In our handheld extruder a screw drags raw rubber along a bore, which would soon wear the aluminium barrel. Please design the liner that takes this wear. Stations run back from the barrel's front face; angles are anticlockwise from behind, 90° up.

The barrel's bore is 20 mm. The front cap reaches in to 7, and the screw's rear bush starts at 168.5. Rubber that creeps back must get out through a 4 mm weep hole at 166.85.

The screw is 15.91 mm across and goes in from the front. It turns clockwise seen from behind. Its channel ends at 152.1, and behind that it is plain. An 8 mm cord arrives at 141, along the 111° radius, and the screw has to catch it.

The front sees 100 bar, which also pushes the liner back with 1.1 kN, and through the rubber the screw twists it with up to 14 N m. It mustn't shift or turn at up to 120 C. We build 1,000 tools a year, with one liner each.

Wear decides the material: 31CrMoV9, turned, nitrided for a hard skin, then honed inside and ground outside.

- **Outside, 20.06 mm.** The liner is shrunk in, drawn 0.06 mm tight; the fit, H7/x6, allows 0.033 to 0.067 mm. At 120 C the aluminium outgrows it by 20 mm x 100 K x 11e-6 = 0.022 mm, so the loosest pair keeps 0.011 mm of grip. Even if the barrel were as thin all along as at its 23 mm waist, that would press with 4 MPa and, at a friction of 0.1, hold pi x 20 mm x 150 mm x 4 MPa x 0.1 = 3.8 kN. The twist is 14 N m / 10 mm = 1.4 kN round the outside; with the push of 1.1 kN, at right angles to it, that makes 1.8 kN, so the liner neither shifts nor turns.
- **Bore, 16 mm.** The screw gets 0.045 mm of play all round, less the little that the shrink fit takes. The 2 mm wall would see only 10 MPa x 8 / 2 = 40 MPa if the barrel gave no support.
- **Port, 13 mm.** It is shifted 1 mm to the side that the screw's top moves towards. There the gap narrows and draws the cord in.
- **Length, 158 mm.** It runs from 7.2 to 165.2. The last 13 mm lie round the plain part of the screw and seal, and 3.3 mm stay open ahead of the bush for the weep hole.
- **Lead-ins.** The outside tapers over its last 2 mm for fitting, and the bore's mouth opens to 17 mm for the screw.

The part in CadQuery (millimetres):

```python
"""Liner. The screw runs in this, nitrided and honed.

z runs back from the liner's front end, which lies 7.2 mm behind the barrel's front face.
The stations in this program count from the nozzle's tip, 63 mm ahead of that face.
"""

from math import cos, radians, sin
import cadquery as cq

X_BARREL = 63
X_FEED = 204
CAP_SPIGOT_L = 7
BARREL_BORE = 20
BORE, LINER_Z, LINER_L, SHRINK = 16, CAP_SPIGOT_L + 0.2, 158, 0.06  # H7/x6: the liner goes from dry ice into the barrel at 180 C, and is still tight at 120 C
FEED_AT, FEED_PORT, FEED_NIP = 111, 13, 1  # the port's middle lies 1 mm off the cord's line, to the side that the screw's top moves towards


def polar(r, angle, x=0):
    return x + r * cos(radians(angle)), r * sin(radians(angle))


def turned(profile):
    """The solid of revolution through (diameter, z) corners."""
    return (
        cq.Workplane("XZ")
        .polyline([(d / 2, z) for d, z in profile])
        .close()
        .revolve(360, (0, 0), (0, 1))
    )


def feed_port(r, x):
    """The port's mouth at radius r, in a piece that starts at station x."""
    origin = cq.Vector(*polar(r, FEED_AT), X_FEED - x) + cq.Vector(*polar(FEED_NIP, FEED_AT - 90), 0)
    return cq.Plane(origin, xDir=(0, 0, 1), normal=(*polar(-1, FEED_AT), 0))


LINER_D = BARREL_BORE + SHRINK
LINER = [(LINER_D, 0), (LINER_D, LINER_L - 2), (LINER_D - 1, LINER_L)]

liner = turned([(BORE + 1, 0), *LINER, (BORE, LINER_L), (BORE, 1)])
port = (
    cq.Workplane(feed_port(LINER_D / 2, X_BARREL + LINER_Z))
    .circle(FEED_PORT / 2)
    .extrude(LINER_D / 2)
)

result = liner.cut(port)
```
